We need the near half of the deck round a robot arm's foot, on top of a mobile machine. It must lift off while the arm stays bolted down.

Datum: the arm's vertical axis, x toward the load deck, y negative toward the near side. The supports are level, 12.7 mm below the finished deck surface. They are a plate from x = -85 to 148, out to y = -227, and a rail centred on y = -243, 32 wide, starting at x = -62. M4 threads wait at (-50, -243), (106, -243), (-60, -80) and (115, -80).

The foot's pad has a radius of 92. The load deck begins at x = 157 and the other half at y = 1. The body below ends at x = -120 and y = -285, its corner cut from (-60, -285) to (-120, -225).

Allow for a fitter leaning on it with 500 N. Parts slide across the surface, so nothing may stand proud. One per machine, 100 a year.

The supports set the thickness: 12.7 mm plate brings the surface level. I use 6061-T6, laser cut and anodised, because it is light to lift off and does not rust where parts scrape it.

The inner edge lies at y = -1 and cuts the foot's opening in half, so the plate lifts straight up beside the arm. The opening has a radius of 93, 1 mm clear of the pad. The edge at x = 155 leaves a 2 mm seam to the load deck, as does the one toward the other half. The outer edges follow the body, with the cut corner eased by 4 mm radii.

Four countersunk M4 holes match the threads, with the heads 0.3 mm below the surface. At the end it overhangs the supporting plate by 35 mm. The weakest spot is the tongue between the foot's opening and the end, which has nothing under it from y = -38 to its tip at y = -1. With 500 N on the tip, its root, 35 mm wide, sees about 500 x 37/941 = 20 MPa. 6061-T6 yields at 240 MPa or more, so it needs no rib.

The part in build123d (millimetres):

```python
"""Near arm deck. The arm's axis stands at x = -260, y = 0 here, and z = 0 is the plate's underside."""

from math import radians, sin, tan
from build123d import *

PLATE = 12.7
CLEAR = {2.5: 2.9, 3: 3.4, 4: 4.5, 5: 5.5, 6: 6.6, 8: 9}
SUNK_HEAD = 2.24
ARM_X = -260
FOOT_R = 92
LENGTH = 760
WIDTH = 570
CORNER = 60
END = LENGTH / 2
SIDE = WIDTH / 2
RAIL_Y = 243
DECK_SEAM = -104
DECK_GAP = 2
ARM_DECK_SCREWS = [(-310, RAIL_Y), (-154, RAIL_Y), (-320, 80), (-145, 80)]
CUT = Mode.SUBTRACT


def outline(points, plane=Plane.XY):
    """A face inside the corners (u, v); a third number rounds that corner."""
    corners, edges, ends = [Vector(p[0], p[1]) for p in points], [], []
    for k, (corner, point) in enumerate(zip(corners, points)):
        radius = point[2] if len(point) > 2 else 0
        back, on = ((corners[n % len(corners)] - corner).normalized() for n in (k - 1, k + 1))
        half = radians(back.get_angle(on)) / 2
        start, stop = (corner + way * (radius / tan(half)) for way in (back, on))
        ends.append((start, stop))
        if radius:
            edges.append(Edge.make_three_point_arc(start, corner + (back + on).normalized() * (radius / sin(half) - radius), stop))
    edges += [Edge.make_line(a[1], b[0]) for a, b in zip(ends, ends[1:] + ends[:1]) if (a[1] - b[0]).length > 1e-6]
    face = Face(Wire.combine(edges)[0])
    return plane * (face if face.normal_at().Z > 0 else -face)


def section(points):
    """Half the section of a round piece, as (radius, z)."""
    return outline(points, Plane.XZ)


def on_top(points, z):
    return [Pos(x, y, z) for x, y in points]


def cutter(places, points, mode=CUT):
    """A round feature of that half section at each place."""
    shape = Solid.revolve(section(points), 360, Axis.Z)
    add([shape.moved(place) for place in places], mode=mode)


def rods(places, d, low, high, mode=Mode.ADD):
    cutter(places, [(0, low), (d / 2, low), (d / 2, high), (0, high)], mode)


def holes(places, d, depth):
    rods(places, d, -depth, 1, CUT)


def countersunk(places, d, depth):
    """Clearance holes for heads that lie flush with the places."""
    head = SUNK_HEAD * d / 2
    cutter(places, [(0, 1), (head + 1, 1), (CLEAR[d] / 2, CLEAR[d] / 2 - head), (CLEAR[d] / 2, -depth), (0, -depth)])


def deck_corner(end):
    return [(end * (END - CORNER), -SIDE, 4), (end * END, CORNER - SIDE, 4)]


def arm_deck():
    """The near half of the deck round the arm's foot."""
    edge = DECK_SEAM - DECK_GAP / 2
    extrude(outline([(edge, -SIDE), *deck_corner(-1), (-END, -DECK_GAP / 2), (edge, -DECK_GAP / 2)]), PLATE)
    holes([Pos(ARM_X, 0, PLATE)], 2 * FOOT_R + 2, PLATE)
    countersunk(on_top([(x, -y) for x, y in ARM_DECK_SCREWS], PLATE - 0.3), 4, PLATE)


with BuildPart() as deck:
    arm_deck()

result = deck.part
```
